- Job: the lower half of a case for the flight board of a drone that is often dropped and crashed. It holds the board level and still, since the board carries the motion sensors.
- Datum: the board's top face, where the two halves meet; depths are measured down.
- Board: 36 x 36 x 1.6 mm, with 3.1 mm holes on a 30.5 mm square. A USB socket hangs under the middle of the rear edge and needs an opening 8 mm wide, to 5 mm deep.
- Upper half: 40 mm square outside, with a post over each hole. Screws of 1.6 x 6 mm with 2.8 mm heads come from below and need at least 3 mm in those posts.
- Below: foam tape on a flat floor; nothing may stand out of the underside.
- Room: 42 mm between the body's sides, and 8.2 mm from the datum down to that floor, of which the tape takes 1 mm.
- 3,000 a year.

The case needs thin walls, bosses and a clean opening, and it is dropped often. Polycarbonate takes the knocks, and moulding gives every detail in one shot. The tray is 40 mm square and 7.2 mm deep, with 1.2 mm walls and 3° of draft so that it leaves the mould easily.

Four 5.2 mm bosses carry the board 4.4 mm above the floor. Each is counterbored 3 mm wide from below, so the screw heads are sunk and the underside stays flat for tape. A 1.2 mm web is left under the board. A 6 mm screw passes that web and the 1.6 mm board, and leaves 3.2 mm for the upper half.

The board's holes are far wider than the screws, so they cannot centre it. Eight ribs on the walls do, with 0.25 mm play on each side. The USB notch is 8.6 mm wide and 5.6 mm deep, open at the rim, so the mould needs no slide.

The model, in CadQuery:

```python
"""Case tray. Drawn upside down: z = 0 is the rim and the board's top face, and depth runs along +z. Four screws from beneath clamp the board between its bosses and the posts of the upper half."""

import math

import cadquery as cq

FC = (36, 36, 1.6)
FC_SQUARE = 30.5
CASE = 40
CASE_R = 4
CASE_WALL = 1.2
CASE_DRAFT = 3
CASE_LOW = 7.2
BOSS_D, RIB_PITCH, RIB_PLAY = 5.2, 18, 0.25  # eight ribs centre the board
CASE_HOLE = 1.8
CASE_BORE = 3
CASE_SEAT = FC[2] + CASE_WALL


def case_shell(height, inset=0):
    """The outside of a case half, or with inset the room in it; its rim lies on z = 0 and its floor at +z."""
    side = CASE - 2 * inset
    outline = cq.Sketch().rect(side, side).vertices().fillet(CASE_R - inset)
    return (
        cq.Workplane("XY")
        .placeSketch(outline)
        .extrude(height - inset, taper=CASE_DRAFT)
        .faces(">Z")
        .edges()
        .fillet(1.6 - inset)
    )


def case_notch(width, depth):
    return [(-width / 2 - 0.3, 0), (width / 2 + 0.3, 0), (width / 2, depth), (-width / 2, depth)]


def at_screws(z, r1, r2, height):
    """A cone on each screw axis, from z upwards."""
    cone = cq.Solid.makeCone(r1, r2, height, pnt=cq.Vector(0, 0, z))
    return cq.Workplane("XY").rarray(FC_SQUARE, FC_SQUARE, 2, 2).eachpoint(lambda loc: cone.moved(loc))


floor = CASE_LOW - CASE_WALL
bosses = at_screws(FC[2], BOSS_D / 2 - 0.05, BOSS_D / 2, floor - FC[2] + 0.3)
holes = at_screws(0, CASE_HOLE / 2 + 0.05, CASE_HOLE / 2, CASE_SEAT)
counterbores = at_screws(CASE_SEAT, CASE_BORE / 2, CASE_BORE / 2 + 0.05, CASE_LOW - CASE_SEAT)

tray = (
    case_shell(CASE_LOW)
    .cut(case_shell(CASE_LOW, CASE_WALL))
    .union(bosses)
    .edges("%CIRCLE")
    .filter(lambda e: e.IsClosed() and abs(e.Center().z - floor) < 0.01 and e.Length() > 10)
    .fillet(0.3)
    .cut(holes)
    .cut(counterbores)
)

rib_height = floor + 0.1
rib_top = 1 + 2 * rib_height * math.tan(math.radians(0.5))
rib = cq.Workplane("XY").rect(1, 1).workplane(offset=rib_height).rect(rib_top, rib_top).loft().val()
reach = FC[0] / 2 + RIB_PLAY + 0.5
ribs = (
    cq.Workplane("XY")
    .pushPoints(
        [(x * reach, y * RIB_PITCH / 2) for x in (-1, 1) for y in (-1, 1)]
        + [(x * RIB_PITCH / 2, y * reach) for x in (-1, 1) for y in (-1, 1)]
    )
    .eachpoint(lambda loc: rib.moved(loc))
)
tray = tray.union(ribs)

# mini USB
usb = (
    cq.Workplane("XZ", origin=(0, FC[1] / 2 - 1, 0))
    .polyline(case_notch(8.6, floor - 0.4))
    .close()
    .extrude(-4)
)

result = tray.cut(usb)
```
